This bracket closes a small motor's winding room and carries the rear bearing and the encoder. Datum: shaft axis and the bracket's front face, z to the rear, y up.

- Bearing 6 × 15 × 5 from z = -1.2, free to slide, 39 N radial. Behind it a wave spring needs 2.6 mm and pushes with 25 N. The shaft, 5 mm across behind the spring, passes through.
- Potted winding ahead, 0.3 mm from the face, with a 23.6 mm bore.
- From the front: M3 screws at (∓15, ±15), reaching z = 7.2; 2 mm dowels at (∓17.6, ±17.6), standing out 2.5 mm.
- Encoder face at z = 8: a cup with a 12.15 mm hole and 1.2 mm floor to centre; M2 screws at (±13.6, 0) and (∓16.1, ±11.3), entering up to 4 mm.
- Top face, y = 20: M2 screws at x = -12.5 and 7.5, z = 3, entering 2.3 mm.
- A key passes along (16.3, 16.3) and (-16.3, -16.3) to 7 mm screw heads.
- 100,000 yearly.

Pockets, ribs and a boss in a plate 8 mm thick suit die casting, so this is A380, with the bearing seat and both faces turned afterwards.

The bearing starts ahead of the face, so its 19 mm boss stands out 1.5 mm and fits inside the winding's bore. The seat runs on to z = 6.4: 3.8 for the bearing's rear face and 2.6 for the spring. A 12 mm pilot, 1.2 mm high, centres the encoder cup.

The pockets leave a 1.8 mm web, too thin for an M2 thread 4.6 mm deep. A 4.6 mm rib therefore runs across under the cup's two screws, and a boss backs the top screw at x = 7.5. The M3 threads go right through. The dowel holes are reamed to 2.02 mm, so that the bracket slides on. Two corners are cut back to 19.3 mm from the axis for the key.

CAD program (CadQuery, mm):

```python
"""Rear bracket; z = 0 is its front face.

A name that ends in _Z is a distance behind the motor's mounting face, which lies 52 mm ahead of z = 0."""

import math
import cadquery as cq

SQUARE = 40
HALF = SQUARE / 2
CORNER_R = 3.5
RELIEF_AT = 19.3  # from the axis to the floor of the two corner reliefs: 0.2 clear of the head of an M4 cap screw
RELIEF_R = 12
RELIEF_EDGE_R = 0.8
MOUNT_ANGLE = 45
TIE_XY = 15
TIES = [(-TIE_XY, TIE_XY), (TIE_XY, -TIE_XY)]
DOWEL_XY = 17.6
DOWELS = [(-DOWEL_XY, DOWEL_XY), (DOWEL_XY, -DOWEL_XY)]
DOWEL_SLIDING = 2.02
DOWEL_DEPTH, DOWEL_DRILL, REAMER_ROOM = 3.7, 1.85, 0.6
DRAFT = 1
CORE_DRAFT = 3
CAST_R = 0.8
LEAD_IN = 0.3
REAR_Z = 52
ENCODER_Z = 60
TAP_DRILL = {2: 1.6, 2.5: 2.05, 3: 2.5}
PITCH = {2: 0.4, 2.5: 0.45, 3: 0.5}
DRILL_POINT = 140
RIB_W = 4.6
REAR_BEARING = (6, 15, 5, 8.9)  # 696
REAR_BEARING_Z = 50.8
WAVE_Z = REAR_BEARING_Z + REAR_BEARING[2]
WAVE_ROOM = 2.6
REAR_L = ENCODER_Z - REAR_Z
REAR_BOSS_D, REAR_BOSS_H, REAR_ROOM_D, REAR_WEB, REAR_HOLE_D = 19, 1.5, 34.4, 1.8, 6.6
BASE_PILOT_D = 12
BASE_PILOT_H = 1.2
BASE_SCREWS = [(13.6, 0), (-13.6, 0)]
COVER_SCREW_R, COVER_SCREW_ANGLE = 19.7, 145
REAR_THREAD_L = 4.6
LEAD_X, LEAD_Z = -2.5, 44
LEAD_SCREWS = [(x, y) for x in (-10, 10) for y in (-11, 11)]
LEAD_THREAD_L = 3.1


def polar(r, degrees):
    return r * math.cos(math.radians(degrees)), r * math.sin(math.radians(degrees))


def slope(degrees):
    return math.tan(math.radians(degrees))


def body_section():
    """The body's square, with a relief behind each mounting hole."""
    return (
        cq.Sketch()
        .rect(SQUARE, SQUARE)
        .vertices()
        .fillet(CORNER_R)
        .reset()
        .push([polar(RELIEF_AT + RELIEF_R, MOUNT_ANGLE + half_turn) for half_turn in (0, 180)])
        .circle(RELIEF_R, mode="s")
        .reset()
        .vertices(">(1,1,0) or <(1,1,0)")
        .fillet(RELIEF_EDGE_R)
        .reset()
    )


def turned(points):
    """A solid turned about Z from a profile of (radius, height)."""
    return cq.Workplane("XZ").polyline(points).close().revolve(360, (0, 0, 0), (0, 1, 0))


def drill_depth(size, thread):
    return thread + 1.5 * PITCH[size] + 0.1


def tapped(size, thread):
    """What a blind tapped hole takes away, from z = 0 downward."""
    r, deep = TAP_DRILL[size] / 2, drill_depth(size, thread)
    return turned([(0, 0), (size / 2, 0), (size / 2, -thread), (r, -thread), (r, -deep), (0, -deep - r / slope(DRILL_POINT / 2))])


def dowel_hole(d):
    """What a blind reamed hole takes away, with its lead-in, from z = 0 upward."""
    r, drilled, deep, c = d / 2, DOWEL_DRILL / 2, DOWEL_DEPTH + REAMER_ROOM, LEAD_IN
    return turned([(0, 0), (r + c, 0), (r, c), (r, DOWEL_DEPTH), (drilled, DOWEL_DEPTH), (drilled, deep), (0, deep + drilled / slope(DRILL_POINT / 2))])


COVER_SCREWS = [polar(COVER_SCREW_R, COVER_SCREW_ANGLE + half_turn) for half_turn in (0, 180)]
LEAD_HOLES = [(LEAD_X - x, LEAD_Z + y) for x, y in LEAD_SCREWS]


def rear_shell():
    """The rear bracket before its seats and holes are cut."""
    pockets = (
        cq.Sketch()
        .circle(REAR_ROOM_D / 2 - 0.1)
        .circle(REAR_BOSS_D / 2, mode="s")
        .rect(SQUARE, RIB_W, mode="s")
        .push([(max(LEAD_HOLES)[0], HALF - 2)])  # boss for the top face's screw at x = 7.5
        .circle(RIB_W, mode="s")
        .reset()
        .vertices()
        .fillet(1.3)
        .reset()
    )
    cores = (
        cq.Workplane("XY")
        .placeSketch(pockets)
        .extrude(REAR_L - REAR_WEB, taper=CORE_DRAFT)
        .faces(">Z")
        .edges()
        .fillet(CAST_R)
    )
    return cq.Workplane("XY").placeSketch(body_section()).extrude(REAR_L, taper=DRAFT).cut(cores)


def rear_boss(length):
    """The part of the bearing's boss that stands out in front of the rear bracket."""
    return turned([(0, 0), (REAR_BOSS_D / 2, 0), (REAR_BOSS_D / 2 - length * slope(CORE_DRAFT), -length), (0, -length)])


seat, floor = REAR_BEARING[1] / 2, WAVE_Z + WAVE_ROOM - REAR_Z
pilot, top = BASE_PILOT_D / 2, REAR_L + BASE_PILOT_H
rear_face = cq.Workplane("XY", origin=(0, 0, REAR_L))
# The body's top: its own X points to -X, its Y to the rear and its Z up.
top_face = cq.Workplane(cq.Plane(origin=(0, HALF, -REAR_Z), xDir=(-1, 0, 0), normal=(0, 1, 0)))

dowel = dowel_hole(DOWEL_SLIDING).val()
rear_screw = tapped(2, REAR_THREAD_L).val()
lead_screw = tapped(2, LEAD_THREAD_L).val()

result = (
    rear_shell()
    .union(turned([(0, REAR_L), (pilot, REAR_L), (pilot, top - LEAD_IN), (pilot - LEAD_IN, top), (0, top)]))
    .union(rear_boss(REAR_BOSS_H))
    .cut(turned([(0, -REAR_BOSS_H), (seat + LEAD_IN, -REAR_BOSS_H), (seat, LEAD_IN - REAR_BOSS_H), (seat, floor), (REAR_HOLE_D / 2, floor), (REAR_HOLE_D / 2, top), (0, top)]))
    .copyWorkplane(rear_face)
    .pushPoints(TIES)
    .hole(3)
    .copyWorkplane(cq.Workplane("XY"))
    .pushPoints(DOWELS)
    .cutEach(lambda loc: dowel.moved(loc), True)
    .copyWorkplane(rear_face)
    .pushPoints(BASE_SCREWS + COVER_SCREWS)
    .cutEach(lambda loc: rear_screw.moved(loc), True)
    .copyWorkplane(top_face)
    .pushPoints([(-x, z) for x, z in LEAD_HOLES if z > REAR_Z])
    .cutEach(lambda loc: lead_screw.moved(loc), True)
)
```
